- Holds the cable harness central behind a hollow robot joint. One plate fits all six joints of the arm.
- Datum: the joint's axis.
- Fixed to three M3 standoffs, 31 mm from the axis at 90°, 210° and 330°.
- The harness passes through a rubber bush or clamp made for a 38 mm hole in 1.5 mm sheet.
- Cables up to 9 mm thick must go in from the side, one at a time.
- In the smallest joint the motor's plug, 12 mm radially and 9 mm across, is centred 28 mm out at 0°. It must plug in with the plate fitted.
- Load: the harness's weight and its twist as the joint turns.
- Dry, inside a sealed arm.
- 240 a year.

The bush fixes the two main sizes: a 38 mm hole in 1.5 mm sheet. Round it I leave a rim 5 mm wide, 48 mm outside, with three arms 9 mm wide running out to the standoffs. Each ends in a 3.4 mm hole.

The rim is cut open at 0° by a notch 13 mm wide. A 9 mm cable slips in through it, and the smallest joint's motor plug, which reaches 2 mm inside the rim's edge, has 2 mm free on each side. About 320° of rim is left to grip the bush.

S235 stays stiff at this thickness, where plastic would have to be thicker than the bush's groove allows. The plate is flat, so laser cutting is enough even at 240 a year.

Cables rub past the notch, so the blanks are tumbled to break their edges and then zinc plated.

The model, in CadQuery:

```python
"""Cable plate."""

import math
import cadquery as cq

CLEAR = {3: 3.4, 4: 4.5, 5: 5.5, 6: 6.6, 8: 9, 10: 11, 12: 13.5, 16: 17.5}
BOARD_START = 90
BOARD_PCD = 62
PLATE_T = 1.5
PLATE_D = 48
PLATE_BORE = 38
PLATE_ARM = 9
PLATE_NOTCH = 13


def circle_of(count, pcd, start=0.0):
    return [(pcd / 2 * math.cos(a), pcd / 2 * math.sin(a)) for a in (math.radians(start + 360 * k / count) for k in range(count))]


BOARD_SPOTS = circle_of(3, BOARD_PCD, BOARD_START)


def make_cable_plate():
    """Its notch lets the harness in, and lies over the motor's plug, so that this mates with the plate on."""
    plate = cq.Workplane("XY").circle(PLATE_D / 2).extrude(PLATE_T)
    arm = (
        cq.Workplane("XY")
        .center(BOARD_PCD / 4, 0)
        .slot2D(BOARD_PCD / 2 + PLATE_ARM, PLATE_ARM)
        .extrude(PLATE_T)
    )
    for k in range(3):
        plate = plate.union(arm.rotate((0, 0, 0), (0, 0, 1), BOARD_START + 120 * k))

    bore = cq.Workplane("XY").circle(PLATE_BORE / 2).extrude(PLATE_T)
    notch = cq.Workplane("XY").box(PLATE_D, PLATE_NOTCH, PLATE_T, centered=(False, True, False))
    holes = cq.Workplane("XY").pushPoints(BOARD_SPOTS).circle(CLEAR[3] / 2).extrude(PLATE_T)
    return plate.cut(bore).cut(notch).cut(holes)


result = make_cable_plate()
```
